This part closes a delivery robot's base from below, against splashes and mop water. It carries nothing. Datum: floor level, midway between the drive wheels; y rearward, in mm.

- Floor plate above: underside z 38, M4 threads at (±90, ±190), (±210, −105), (±180, 118).
- Outer shells: lower edge z 35, 500 wide, reaching y −276 and 282.
- Drive wheels: 140 diameter, 44 wide, at x ±195; their axles, at z 70, move about 8 up and down.
- Casters swivel within a radius of 55.5 at (±165, 190) and (±165, −185); the front pair also shifts 3 rearward.
- The battery tray must drop out with this part in place. It is 187 wide from y −126 to 134, with screw tabs out to x ±112 between y −106 and 100.

Keep 20 mm free above the floor. 3,000 a year.

With no load to carry, a thin moulded dish is enough: ABS, 2.5 mm thick, drawn downward. Its floor is at z 24, which keeps more than the 20 mm asked. Its rim ends at z 34.5, half a millimetre under the shells and 1.5 mm inside their outline, and slopes inward below, which also gives the draft.

Each wheel gets an opening of 58 x 136 mm. That is 7 mm beside the tyre and about 7 mm before and behind it when the wheel hangs lowest. The rear casters have round openings of 111 mm. The front ones are 3 mm longer for their shift.

The battery's opening is 194 mm wide at its ends and 230 mm beside the screw tabs, so the tray passes without removing the pan.

Eight hollow bosses rise to the plate. The screws clamp only their 2.5 mm tops, and the heads stay well above the underside, where a sill cannot scrape them.

The model, in CadQuery:

```python
"""Bottom pan."""

import math
import cadquery as cq

SIDES = (1, -1)
FRONT, REAR = -1, 1
WALL = 2.5
BASE_ROW = (35, 250, 276, 282)
SKIRT_Z = BASE_ROW[0]
FULLNESS, SPANS = {FRONT: 0.84, REAR: 0.95}, 6  # of the corners in plan
SEAM_Y = -58
PAN_Z, PAN_TUCK = 24, 5
PAN_SCREWS = [(s * x, y) for s in SIDES for x, y in ((90, -190), (90, 190), (210, -105), (180, 118))]
PLATE_Z = 38
TRACK = 390
CASTER_X, CASTER_Y = 165, {FRONT: -185, REAR: 190}
CASTER_ROOM, CASTER_SHIFT = 55.5, 3  # round its swivel, and how far a front one comes back as its bogie lowers it


def tan(degrees):
    return math.tan(math.radians(degrees))


def base_plan(z, wall):
    """The base's outline at height z. It is widest at the seam and leaves it with draft."""
    half = BASE_ROW[1] - wall
    edges = []
    for end in (FRONT, REAR):
        tip = end * (BASE_ROW[2 if end == FRONT else 3] - wall)
        run = FULLNESS[end] * (tip - SEAM_Y)
        for s in SIDES:
            quarter = cq.Edge.makeBezier([
                cq.Vector(s * half, SEAM_Y, z),
                cq.Vector(s * (half - abs(run) * tan(0.6)), SEAM_Y + run, z),
                cq.Vector(s * FULLNESS[end] * half, tip, z),
                cq.Vector(0, tip, z),
            ])
            edges += [quarter.trim(quarter.paramAt(k / SPANS), quarter.paramAt((k + 1) / SPANS)) for k in range(SPANS)]
    return cq.Wire.assembleEdges(edges)


def pan_body(wall=0):
    levels = [(PAN_Z + wall, PAN_TUCK + 0.7 * wall), (SKIRT_Z - 0.5, 1.5 + wall)]
    return cq.Workplane(obj=cq.Solid.makeLoft([base_plan(z, inside) for z, inside in levels], True))


def pegs(d, start, end, draft):
    """Bosses or cores at the screws, d across at start and drafted down to end."""
    height = start - end
    peg = cq.Solid.makeCone(d / 2, d / 2 + height * tan(draft), height, cq.Vector(0, 0, 0), cq.Vector(0, 0, -1))
    return (
        cq.Workplane("XY", origin=(0, 0, start))
        .pushPoints(PAN_SCREWS)
        .eachpoint(lambda loc: peg.moved(loc), True)
    )


pan = pan_body().cut(pan_body(WALL))

# wheel openings
floor = cq.Workplane("XY", origin=(0, 0, PAN_Z - 1))
depth = WALL + 1
wheels = (
    floor.pushPoints([(s * TRACK / 2, 0) for s in SIDES])
    .rect(58, 136)
    .extrude(depth)
    .edges("|Z")
    .fillet(8)
)
rear_casters = (
    floor.pushPoints([(s * CASTER_X, CASTER_Y[REAR]) for s in SIDES])
    .circle(CASTER_ROOM)
    .extrude(depth)
)
front_casters = (
    floor.pushPoints([(s * CASTER_X, CASTER_Y[FRONT] + CASTER_SHIFT / 2) for s in SIDES])
    .slot2D(2 * CASTER_ROOM + CASTER_SHIFT, 2 * CASTER_ROOM, 90)
    .extrude(depth)
)
pan = pan.cut(wheels).cut(rear_casters).cut(front_casters)

# for the battery
half = [(97, -130), (97, -110), (115, -110), (115, 104), (97, 104), (97, 136)]
battery = (
    floor.polyline(half + [(-x, y) for x, y in reversed(half)])
    .close()
    .extrude(depth)
    .edges("|Z")
    .edges(cq.selectors.BoxSelector((-100, -120, 0), (100, 120, 50)))
    .fillet(6)
    .edges("|Z and (<X or >X or <Y)")
    .fillet(8)
    .edges("|Z and >Y")
    .fillet(20)
)
pan = pan.cut(battery)

# screw wells
pan = pan.union(pegs(15, PLATE_Z, PAN_Z + 1, 3))
pan = pan.cut(pegs(10.5, PLATE_Z - WALL, PAN_Z - 1, 3))
pan = pan.cut(
    cq.Workplane("XY", origin=(0, 0, PLATE_Z - 4))
    .pushPoints(PAN_SCREWS)
    .circle(5 / 2)
    .extrude(5)
)

result = pan
```
